An isolator leg swings sideways near 120 Hz. A loose weight on two soft washers inside its tube is to absorb that motion. This part is the weight.

- Mass: 60 to 70 g. With the washers' 28 N/mm together it must swing at about 100 to 110 Hz.
- Room: a Ø13 bore, 87 mm long. Above it the bore goes on at Ø12; below it is a Ø11 pocket, 3 mm deep.
- Washers: one at each end of the bore, Ø13.8 outside when free, 3.8 mm hole, 2 mm thick. They must stay on the weight by shape, without glue.
- The weight needs about 1 mm of free motion sideways, and more than 1 mm downwards before it meets the pocket's floor.
- Clean, dry, closed space at room temperature.
- Annual quantity: 12.

Sixty grams have to fit into a 13 mm bore, so density decides the material. The same shape in aluminium would weigh 21 g; in brass it weighs 66 g, and brass turns easily. On 28 N/mm it swings at √(28,000/0.066)/2π = 104 Hz.

The body is Ø11, which leaves 1 mm all round, and 80 mm long. At each end a Ø5 neck of 1.5 mm holds the washer off the body, so that it can shear freely. The washer sits on a Ø4 pin, slightly fuller than its 3.8 mm hole.

Beyond it a Ø5 head, 0.8 mm long, keeps the washer on: the soft ring is buttoned over it. The pin is 2.5 mm long for a 2 mm washer. The lower tip therefore reaches 1.3 mm into the pocket, and 1.7 mm remains before it meets the floor.

CAD program (OpenSCAD, mm):

```openscad
// Damper mass.

$fn = 96;

EDGE = 0.4;  // chamfer on turned edges
DAMPER_D = 11;
DAMPER_L = 80;
DAMPER_NECK_D = 5;
DAMPER_NECK_L = 1.5;
DAMPER_PIN_D = 4;
DAMPER_PIN_L = 2.5;
DAMPER_HEAD_L = 0.8;  // each washer is buttoned over a head as wide as the neck, which keeps it on its pin

neck = DAMPER_L / 2 + DAMPER_NECK_L;
tip = neck + DAMPER_PIN_L + DAMPER_HEAD_L;

// Outline of the upper half, [radius, z] from the body to the tip
half = [
    [DAMPER_D / 2, DAMPER_L / 2 - EDGE],
    [DAMPER_D / 2 - EDGE, DAMPER_L / 2],
    [DAMPER_NECK_D / 2, DAMPER_L / 2],
    [DAMPER_NECK_D / 2, neck],
    [DAMPER_PIN_D / 2, neck],
    [DAMPER_PIN_D / 2, tip - DAMPER_HEAD_L],
    [DAMPER_NECK_D / 2, tip - DAMPER_HEAD_L],
    [DAMPER_NECK_D / 2, tip - EDGE],
    [DAMPER_NECK_D / 2 - EDGE, tip],
    [0, tip]
];

module mass() {
    rotate_extrude()
        polygon(concat(
            half,
            [for (i = [len(half) - 1 : -1 : 0]) [half[i][0], -half[i][1]]]
        ));
}

mass();
```
